This is the main body of a hanging gripper that winds itself up a wire; 50 a year, used indoors. Datum: midway between the two link pivots, in the wire's plane; x right, y up, z forward, in mm.

- Spool: axis (14, 81), flanges 36, z −7.9 to 7.3; wire pair 1.2 wide.
- Winch servo, in front: M3 holes on 49.5 × 10 about (3.9, 81), collar 13 on the spool's axis.
- Two finger arms: axes (±28.5, 21), bores 10.3, 15 wide, 14.4 thick, swinging 59 degrees, up to 42 below level when wide open; 4.35 N m at stall.
- Pinion journal: 10, at (−9, 50.8).
- Link and palm screws: M3 at (±45, 0). Palm tongues: 8 wide at x ±20, from y −6.5 to −3.5.
- Circuit boards: M2.5 on 58 × 23 about (0, 34.5).
- Rear plate: 3 thick, inner face z −9; M3 screws at (45.5, 38) and (−43, 55), holes 7.9 on the arms' axes.
- Slip-ring bridge: M3 at (−12, 81) and (36.5, 68), z −14.
- Limit switch: 12.8 × 6.5 × 5.8, screws at (−17.9, 97.7) and (−11.4, 97.7); lever 26 × 3.2, hinged at (−20, 103).
- Docking nose: V with 37-degree flanks, ridge at y 103, falling 11 degrees forward.
- Ceramic eyelet, upright at x 0, z 0: 5 outside, 4 long, mouths 4.
- Leads through the front plate: holes 9 at (−37, 64), 11 at (41, 51), and 7 at (−44.5, 31) for the plugs of one finger's pressure film.
- Wire pull: 14 N, 58 N at stall.

Almost everything locates on this piece, so I make it one PETG print: a 3 mm front plate on the bed, with 2.4 mm walls, bosses and pins rising from it. One print sets the arm axes and the pinion's bearing together, which the gear mesh needs.

The arms turn on 10 mm pins. Each ends in a 7.6 mm spigot with a threaded insert, so the rear plate holds the far end. The lower corners stay open for the arms' swing, and flat blocks stop them 3 degrees past wide open.

A round wall leaves 0.6 mm beside the spool's flanges. That is half the wire pair's width, so slack is unlikely to slip past. Above it a funnel narrows from 8.4 to 4 mm and leads to the seat of a ceramic eyelet, because a running wire would saw into PETG. The diamond-shaped guide on top is cut to the nose's V and tilt. Its crease falls forward, so an eyelet whose top was at y 103, level with the ridge, would stand 0.5 mm above the crease at its front rim, and hold the nose off unless the nose's wire hole is wider than 5 mm. The eyelet's seat is therefore at y 98.3, which puts that rim 0.2 mm below the crease.

The part in CadQuery (millimetres):

```python
"""Chassis."""

import math
import cadquery as cq


def turned(point, angle, about=(0, 0)):
    """A point given in a frame that stands at 'about' and is turned by 'angle'."""
    c, s = math.cos(math.radians(angle)), math.sin(math.radians(angle))
    return (about[0] + point[0] * c - point[1] * s, about[1] + point[0] * s + point[1] * c)


def polar(radius, angle, about=(0, 0)):
    return turned((radius, 0), angle, about)


def grid(across, high, about=(0, 0)):
    return [(about[0] + i * across / 2, about[1] + j * high / 2) for j in (-1, 1) for i in (-1, 1)]


def left(point):
    return (-point[0], point[1])


PLAY = 0.3  # beside each moving print, and round each print that is pushed in
PIVOT_PLAY = 0.2  # here, round the winch servo's collar
FLOAT = 0.7  # along a shaft whose place a stack of prints sets
LEAD_IN = 0.4
M3_INSERT, M25_INSERT, INSERT_L = 4, 3.5, 4  # seats of heat-set inserts
MELT_ROOM = 1  # under an insert in a blind seat, for the plastic that it pushes ahead and for the stud's tip
PILOT_17 = 1.3
HALF_DEPTH = 12  # chassis and rear plate together are 24 deep, like the fingers
PLATE_T, WALL_T, EDGE = 3, 2.4, 1.2
INSIDE = HALF_DEPTH - PLATE_T
HALF_WIDE, HALF_TOP = 51.5, 29.5
TOP, KNEE, FOOT_R = 104, 49, 6.5
TOP_R, KNEE_R = 8, 12
WALL_END, SILL_HALF = 17, 10  # the arms swing between side wall and sill
STOP_FROM, STOP_SIZE, STOP_Z, OVERRUN = 13, (17, 10), 1, 3  # blocks that the arms' backs meet, so many degrees past wide open
BOSS_TOP, BOSS_D = HALF_DEPTH - INSERT_L, 8.5  # bosses behind the plate
FRAME_SCREWS = [(45.5, 38), (-43, 55)]
WIRE_HOLES = [((-37, 64), 9), ((41, 51), 11)]
SENSOR_HOLE, SENSOR_HOLE_D = (-44.5, 31), 7  # the film's plugs pass straight through
GUIDE_FOOT, GUIDE_HEAD, GUIDE_R, GUIDE_TOP = 15.5, 13.5, 5, 113
GUIDE_CREASE, GUIDE_TILT, GUIDE_SLOPE = 103, 11, 37  # the V in which the docking nose sits
EYELET_D = 5
EYELET_MOUTH = 4
EYELET_Y = 98.3  # the eyelet is 4 long, and its front rim stays 0.2 under the V's falling crease
FUNNEL_D, FUNNEL_L = 8.4, 15  # the wire's way from the spool to the eyelet
PIVOT = (45, 0)
LINK = 68
LINK_LEAN = 34
FINGER_LEAN = 10.5
KNUCKLE = (19.5, -3)
FORK = 15  # between the finger's cheeks
CRANK = (28.5, 21)  # the pads shut toed in by 2.5 degrees, more than the pivots' play lets them rock, so that the tips pinch
ARM_W, ARM_T, HUB_R = 15, FORK - 2 * PLAY, 10
PIN_D, SPIGOT_D = 10, 7.6  # crank pins
WIDE_OPEN = 24
KNUCKLE_AT = polar(LINK, LINK_LEAN - 90, PIVOT)
PIN_AT = turned((-KNUCKLE[0], -KNUCKLE[1]), FINGER_LEAN, KNUCKLE_AT)
ARM_ANGLE = math.degrees(math.atan2(PIN_AT[1] - CRANK[1], PIN_AT[0] - CRANK[0]))
MODULE = 1.5
SECTOR_TEETH = 38
PINION_TEETH = 9
PINION_SHIFT = 0.25
TOOTH = 360 / SECTOR_TEETH
PINION_ANGLE = 6 * TOOTH
PINION_FRONT = 7.7
JOURNAL_D = 10
PINION_AT = polar(MODULE * ((SECTOR_TEETH + PINION_TEETH) / 2 + PINION_SHIFT), PINION_ANGLE, left(CRANK))
SERVO_MID = -10.1
EAR_HOLES = grid(49.5, 10, (SERVO_MID, 0))
COLLAR_D = 13
WINCH_AT = (14, 81)
WINCH_EARS = [turned(p, 0, WINCH_AT) for p in EAR_HOLES]
FLANGE_D = 36
GUARD_D = FLANGE_D + 1.2  # the gap round the flanges is half as wide as the twisted pair
HOLDER_FOOT_D = 12.5
HOLDER_POST_Z = -14
HOLDER_SCREWS = [polar(26, a) for a in (180, -30)]
HOLDER_POSTS = [turned(p, 0, WINCH_AT) for p in HOLDER_SCREWS]
SWITCH_AT, SWITCH_SIZE, SWITCH_T, SWITCH_BELOW = (-14.6, 97.7), (12.8, 6.5), 5.8, 1.5
SWITCH_HOLES = [(-3.25, 0), (3.25, 0)]
SWITCH_Z, SWITCH_PILOT = 0.2 - INSIDE, 6
LEVER_HINGE = (-5.4, 5.3)
LEVER_L = 26
LEVER_W = 3.2
LEVER_AT = turned(LEVER_HINGE, 0, SWITCH_AT)
GUIDE_BACK = SWITCH_Z + (SWITCH_T + LEVER_W) / 2 + 0.4
PALM_LOW = -FOOT_R
LEDGE_T = 3
LEDGE_TOP = PALM_LOW + LEDGE_T
TENON_X, TENON_W = 20, 8
BOARD_AT = (0, 34.5)
BOARD_HOLES = grid(58, 23)
STACK_HOLES = [turned(p, 0, BOARD_AT) for p in BOARD_HOLES]


def level(z):
    return cq.Workplane("XY", origin=(0, 0, z))


def from_front(body, points, z):
    """Copies of a body at the points, with its origin at height z."""
    return level(z).pushPoints(points).eachpoint(lambda loc: body.val().moved(loc), True)


def from_back(body, points, z):
    return from_front(body.rotate((0, 0, 0), (1, 0, 0), 180), points, z)


def bore(d, depth, lead=LEAD_IN):
    """The room of a hole with a lead-in, from z = 0 down."""
    return (
        cq.Workplane("XZ")
        .polyline([(0, 0), (0, -depth), (d / 2, -depth), (d / 2, -lead), (d / 2 + lead, 0)])
        .close()
        .revolve(360, (0, 0, 0), (0, 1, 0))
    )


def body_outline():
    side = [(HALF_WIDE, -FOOT_R), (HALF_WIDE, KNEE), (HALF_TOP, TOP)]
    outline = cq.Sketch().polygon([*side, *[left(p) for p in reversed(side)], side[0]])
    for y, radius in ((-FOOT_R, FOOT_R), (KNEE, KNEE_R), (TOP, TOP_R)):
        corners = cq.selectors.BoxSelector((-HALF_WIDE - 1, y - 0.01, -1), (HALF_WIDE + 1, y + 0.01, 1))
        outline = outline.vertices(corners).fillet(radius).reset()
    return outline


def diamond(half):
    corners = [(half, 0), (0, half), (-half, 0), (0, -half), (half, 0)]
    return cq.Sketch().polygon(corners).vertices().fillet(GUIDE_R).reset()


def guide():
    """The diamond on top of the chassis, before its V is cut."""
    low = TOP - WALL_T
    return (
        cq.Workplane("XZ", origin=(0, low, 0))
        .placeSketch(diamond(GUIDE_FOOT), diamond(GUIDE_HEAD).moved(cq.Location((0, 0, low - GUIDE_TOP))))
        .loft(ruled=True)
        .intersect(
            cq.Workplane("XY", origin=(0, TOP, GUIDE_BACK))
            .box(4 * GUIDE_FOOT, 4 * GUIDE_FOOT, HALF_DEPTH - GUIDE_BACK, centered=(True, True, False))
        )
    )


chassis = (
    level(-INSIDE)
    .placeSketch(body_outline())
    .extrude(INSIDE + HALF_DEPTH)
    .faces(">Z").edges().chamfer(EDGE)
)

# the gear room, open at both lower corners
gear_room = (
    level(-INSIDE)
    .placeSketch(body_outline().wires().offset(-WALL_T, mode="i").reset())
    .extrude(2 * INSIDE)
    .pushPoints([(SILL_HALF + HALF_WIDE / 2, 0), (-SILL_HALF - HALF_WIDE / 2, 0)])
    .rect(HALF_WIDE, 2 * WALL_END)
    .extrude(2 * INSIDE)
    .pushPoints(FRAME_SCREWS)
    .circle(BOSS_D / 2 + 0.5)
    .extrude(2 * INSIDE, combine="cut")
    .pushPoints([(0, TOP)])
    .rect(FUNNEL_D + 2 * WALL_T, 2 * (TOP - WINCH_AT[1]))
    .extrude(2 * INSIDE, combine="cut")
    .pushPoints(HOLDER_POSTS)
    .circle(HOLDER_FOOT_D / 2)
    .extrude(2 * INSIDE, combine="cut")
    .pushPoints([(HALF_WIDE / 2, HOLDER_POSTS[1][1] + TOP / 2)])
    .rect(HALF_WIDE, TOP)
    .extrude(2 * INSIDE, combine="cut")
    # the spool's own room, which keeps slack wire on it and out of the gears
    .pushPoints([WINCH_AT])
    .circle(GUARD_D / 2 + WALL_T)
    .extrude(2 * INSIDE, combine="cut")
    .pushPoints([WINCH_AT])
    .circle(GUARD_D / 2)
    .extrude(2 * INSIDE)
)
chassis = chassis.cut(gear_room)

# the arms' stops
x0, y0 = STOP_FROM, ARM_W / 2
x1, y1 = x0 + STOP_SIZE[0], y0 + STOP_SIZE[1]
stops = (
    level(STOP_Z)
    .polyline([turned(p, ARM_ANGLE + WIDE_OPEN + OVERRUN, CRANK) for p in ((x0, y0), (x1, y0), (x1, y1), (x0, y1))])
    .close()
    .extrude(INSIDE - STOP_Z)
    .mirror("YZ", union=True)
    .intersect(level(STOP_Z).placeSketch(body_outline()).extrude(INSIDE - STOP_Z))
)
chassis = chassis.union(stops)

chassis = chassis.union(guide()).cut(
    cq.Workplane(cq.Plane(cq.Location((0, GUIDE_CREASE, 0), (GUIDE_TILT, 0, 0))))
    .polyline([(0, 0), polar(2 * GUIDE_FOOT, GUIDE_SLOPE), polar(2 * GUIDE_FOOT, 180 - GUIDE_SLOPE)])
    .close()
    .extrude(2 * HALF_DEPTH, both=True)
)
# the eyelet's seat and the wire's way
seat_r = (EYELET_D + PLAY) / 2
chassis = chassis.cut(
    cq.Workplane("XY")
    .polyline([
        (0, GUIDE_TOP), (seat_r, GUIDE_TOP), (seat_r, EYELET_Y), (EYELET_MOUTH / 2, EYELET_Y),
        (FUNNEL_D / 2, EYELET_Y - FUNNEL_L), (0, EYELET_Y - FUNNEL_L),
    ])
    .close()
    .revolve(360, (0, 0, 0), (0, 1, 0))
)

# the limit switch's seat, and the room for its case and lever
seat_z = SWITCH_Z + SWITCH_T
chassis = (
    chassis
    .union(
        cq.Workplane("XY", origin=(SWITCH_AT[0], SWITCH_AT[1] - SWITCH_BELOW - 1, seat_z))
        .box(SWITCH_SIZE[0], SWITCH_SIZE[1] + 1, INSIDE - seat_z, centered=(True, False, False))
        .edges("|Z").fillet(0.8)
    )
    .cut(
        cq.Workplane("XY", origin=(*SWITCH_AT, seat_z - INSIDE))
        .box(SWITCH_SIZE[0] + 2 * PLAY, 3 * SWITCH_SIZE[1], INSIDE, centered=(True, True, False))
    )
    .cut(
        cq.Workplane("XY", origin=(*SWITCH_AT, seat_z))
        .pushPoints(SWITCH_HOLES)
        .circle(PILOT_17 / 2)
        .extrude(SWITCH_PILOT)
    )
    .cut(
        cq.Workplane("XY", origin=(*LEVER_AT, GUIDE_BACK - INSIDE))
        .box(LEVER_L + 1, GUIDE_TOP - LEVER_AT[1], INSIDE, centered=False)
    )
)

# bosses for inserts, the arms' thrust faces and the pinion's bearing
for places, radius, top in (
    ([*WINCH_EARS, *STACK_HOLES, PIVOT, left(PIVOT)], BOSS_D / 2, BOSS_TOP),
    ([CRANK, left(CRANK)], HUB_R - 2, ARM_T / 2 + PLAY),
    ([PINION_AT], JOURNAL_D / 2 + 2.5, PINION_FRONT + FLOAT),
):
    chassis = chassis.union(level(top).pushPoints(places).circle(radius).extrude(INSIDE - top))

# crank pins; their spigots locate the rear frame
end = PLAY - HALF_DEPTH
pin = (
    cq.Workplane("XZ")
    .polyline([
        (0, end), (SPIGOT_D / 2 - LEAD_IN, end), (SPIGOT_D / 2, end + LEAD_IN), (SPIGOT_D / 2, -INSIDE),
        (PIN_D / 2, -INSIDE), (PIN_D / 2, BOSS_TOP), (0, BOSS_TOP),
    ])
    .close()
    .revolve(360, (0, 0, 0), (0, 1, 0))
)
chassis = chassis.union(from_front(pin, [CRANK, left(CRANK)], 0))

# these pass the rear frame and locate the slip ring's holder
chassis = (
    chassis
    .union(level(HOLDER_POST_Z).pushPoints(HOLDER_POSTS).circle(BOSS_D / 2).extrude(-INSIDE - HOLDER_POST_Z))
    .faces("<Z").edges().chamfer(LEAD_IN)
)

# the servo's collar is centred here
chassis = chassis.cut(from_front(bore(COLLAR_D + PIVOT_PLAY, HALF_DEPTH - BOSS_TOP), [WINCH_AT], HALF_DEPTH))
# notches for the palm
notch_y = LEDGE_TOP + 0.2 - (LEDGE_T + 1) / 2
chassis = chassis.cut(
    level(BOSS_TOP)
    .pushPoints([(TENON_X, notch_y), (-TENON_X, notch_y)])
    .rect(TENON_W + 0.4, LEDGE_T + 1)
    .extrude(HALF_DEPTH - BOSS_TOP)
)
for place, d in (*WIRE_HOLES, (SENSOR_HOLE, SENSOR_HOLE_D)):
    chassis = chassis.cut(from_front(bore(d, PLATE_T, 0.8), [place], HALF_DEPTH))
chassis = chassis.cut(from_back(bore(JOURNAL_D + PLAY, HALF_DEPTH), [PINION_AT], PINION_FRONT + FLOAT))
chassis = chassis.cut(
    from_back(bore(M3_INSERT, HALF_DEPTH - BOSS_TOP, 0.3), [*WINCH_EARS, PIVOT, left(PIVOT)], BOSS_TOP)
)
# the lower two end blind in the crank pins
chassis = chassis.cut(from_front(bore(M25_INSERT, INSERT_L + MELT_ROOM, 0.3), STACK_HOLES, HALF_DEPTH))
for places, z in (
    (FRAME_SCREWS, -INSIDE),
    ([CRANK, left(CRANK)], PLAY - HALF_DEPTH),
    (HOLDER_POSTS, HOLDER_POST_Z),
):
    chassis = chassis.cut(from_back(bore(M3_INSERT, 2 * INSERT_L + 1, 0.3), places, z))

result = chassis
```
